A robot's upper arm twists about its own length, and this piece connects the twisting servo to the elbow's bracket. Measure from the horn's outer face, z 0, toward the elbow. The horn is 20 mm across and 2.5 mm thick, with four M2 threads on a 14 mm circle; the servo's case begins at z -7. The screw that holds the horn on the servo's shaft has a head 5.6 mm across, which stands 2.4 mm above the horn's outer face. Two 6705 bearings, 25 x 32 x 4 mm with inner rings 27.2 mm across, lie side by side in a fixed housing that ends at z 2.5. The bracket is 2 mm thick, turns just above that housing, and is held by M2 x 8 screws that reach the horn. A blocked hand bends the joint with 2.3 N m, and the servo stalls at 1.5 N m. The yearly need is 40, and every millimetre of length adds to the arm.

To keep the arm short, I put the bearings around the horn instead of beyond it. The part becomes a cup only 9 mm long, turned from 6061-T6 so that its journal and the horn's pilot share one chucking.

The journal is 25.01 mm, a light press, and 8 mm long for both bearings. They stop against a flange 27 mm across, which stays within the 27.2 mm inner ring. The flange is 1 mm thick and lifts the bracket 1 mm clear of the housing.

Inside, a 20.04 mm bore centres the horn and leaves a skirt wall of 2.5 mm. The skirt ends at z -5.5, 1.5 mm short of the servo. The floor is 3.5 mm thick: with the 2 mm bracket and 2.5 mm of horn, it uses the full 8 mm of the screws.

The bearings' centres are only 4 mm apart, so 2.3 N m loads each with about 575 N. That is the price of the short joint.

The model, in FreeCAD:

```python
"""Twist hub. A cup over the horn, whose face is z = 0; both bearings are pressed on up to its flange, on which the elbow's holder lies."""

import math
import FreeCAD as App
import Part
from FreeCAD import Vector

M2_CLEAR = 2.2
PRESS, SLIP = 0.01, 0.04  # interference of a pressed bearing ring; play of a pilot or a floating ring
HORN_D = 20
HORN_R = 7
HOLDER_BACK = 4.5
HUB_BORE = 6
LEAD_IN = 0.4
SLIM_BORE = 25
SLIM_WIDTH = 4
TWIST_GAP, TWIST_FLANGE = 1, (27, 1)  # room at the servo's end away from the horn; the hub's flange: across, thick
TWIST_FLOOR = HOLDER_BACK - TWIST_GAP  # of the hub, from the horn to the elbow's holder
TWIST_SKIRT = 2 * SLIM_WIDTH + TWIST_FLANGE[1] - TWIST_FLOOR


def polar(r, angle):
    return (r * math.cos(math.radians(angle)), r * math.sin(math.radians(angle)))


HORN_HOLES = [polar(HORN_R, 90 * k) for k in range(4)]
HORN_PILOT = HORN_D + SLIP
SLIM_JOURNAL = SLIM_BORE + PRESS

pilot, journal, flange, shoulder = HORN_PILOT / 2, SLIM_JOURNAL / 2, TWIST_FLANGE[0] / 2, TWIST_FLOOR - TWIST_FLANGE[1]
points = [(HUB_BORE / 2, 0), (pilot, 0), (pilot, LEAD_IN - TWIST_SKIRT), (pilot + LEAD_IN, -TWIST_SKIRT), (journal - LEAD_IN, -TWIST_SKIRT), (journal, LEAD_IN - TWIST_SKIRT),
          (journal, shoulder), (flange, shoulder), (flange, TWIST_FLOOR), (HUB_BORE / 2, TWIST_FLOOR)]
profile = Part.Face(Part.makePolygon([Vector(x, 0, z) for x, z in points + points[:1]]))
hub = profile.revolve(Vector(0, 0, 0), Vector(0, 0, 1), 360)
holes = [Part.makeCylinder(M2_CLEAR / 2, TWIST_FLOOR + 2, Vector(x, y, -1)) for x, y in HORN_HOLES]

result = hub.cut(holes)
Part.show(result)
```
